Coolant reaches the wire saw's cutting room by one hose. This part shares it between two spray pipes and carries them.

Take the headstock's front wall and the machine's middle as datums. The part stands on a machined iron pad that reaches 41 mm back from the wall and is 90 wide, with two M8 threads 29 mm back and 50 apart. A rubber seal begins 44 mm back. The pipes are stainless 304, 20 mm outside and 14 inside. They hang straight down, 13 mm in front of the wall and 110 to each side.

The supply comes from the right through a G3/4 male valve. Valve, flow switch and hose fitting add 164 mm, and the hose rises 405 mm from the middle with a bend radius of 90.

Up to 63 L/min of water-based coolant at 0.6 bar, screened to 0.3 mm. Build 30 a year.

I make it a solid bar of stainless 304, 290 by 74 by 40 mm. It seats flat on the pad with two M8 screws, reaches 33 mm past the wall to hold the pipes in front of it, and welds to them as the same steel.

One gallery of 19 mm is gun drilled from the right and stops 25 mm short of the left end, so there is no second opening to plug. At 63 L/min the coolant moves at 1.05 L/s / 284 mm² = 3.7 m/s. That speed takes only about 0.07 of the 0.6 bar.

Two 14 mm holes lead down to the pipes. Each ends in a socket of 20.2 mm, 5 deep, which places the pipe for welding.

The G3/4 thread is cut in the right end, 145 mm from the middle. Its drilling ends 5.5 mm before the outlet, and the fittings end at 309, leaving 96 mm for the hose's bend of 90.

The model, in OpenSCAD:

```openscad
// Manifold. x runs forward, and the headstock's front wall is at x = 95; y runs to the right from the machine's middle; z = 0 is the bar's mid-height.

$fn = 96;
eps = 0.01;

PORT_D = 26.44;  // ISO 228 G3/4
PORT_PITCH = 1.814;
PORT_LONG = 14;
HOSE_BORE = 19;
MANIFOLD_X = [54, 128];
MANIFOLD_Y = 145;
MANIFOLD_T = 40;
GALLERY_X = 108;
MANIFOLD_SCREWS = [[66, -25], [66, 25]];
SPRAY_Y = 110;
SPRAY_D = 20;
SPRAY_BORE = 14;
SPRAY_SOCKET = 5;
CLEAR_M8 = 9;

function core_hole(d, pitch) = round((d - pitch) * 10) / 10;

// A round cutter between two heights.
module hole(d, z0, z1) {
    translate([0, 0, z0])
        cylinder(d = d, h = z1 - z0);
}

// A blind tapped hole down from the face z0, drilled three pitches deeper than its thread.
module tap(d, z0, z1, pitch) {
    hole(d, z1, z0 + eps);
    hole(core_hole(d, pitch), z1 - 3 * pitch, z0 + eps);
}

// The lengthwise bore with its hose port; z runs along the machine's y.
module gallery() {
    hole(HOSE_BORE, -SPRAY_Y - 10, MANIFOLD_Y + eps);
    tap(PORT_D, MANIFOLD_Y, MANIFOLD_Y - PORT_LONG - 3, PORT_PITCH);  // ISO 228 G3/4
}

// A socket in the bottom face and the bore from it up into the gallery.
module spray_hole() {
    hole(SPRAY_BORE, -MANIFOLD_T / 2 - eps, 0);
    hole(SPRAY_D + 0.2, -MANIFOLD_T / 2 - eps, SPRAY_SOCKET - MANIFOLD_T / 2);
}

module manifold() {
    difference() {
        translate([MANIFOLD_X[0], -MANIFOLD_Y, -MANIFOLD_T / 2])
            cube([MANIFOLD_X[1] - MANIFOLD_X[0], 2 * MANIFOLD_Y, MANIFOLD_T]);

        translate([GALLERY_X, 0, 0])
            rotate([-90, 0, 0])
                gallery();

        for (side = [-1, 1])
            translate([GALLERY_X, side * SPRAY_Y, 0])
                spray_hole();

        for (p = MANIFOLD_SCREWS)
            translate(p)
                hole(CLEAR_M8, -MANIFOLD_T / 2 - eps, MANIFOLD_T / 2 + eps);
    }
}

manifold();
```
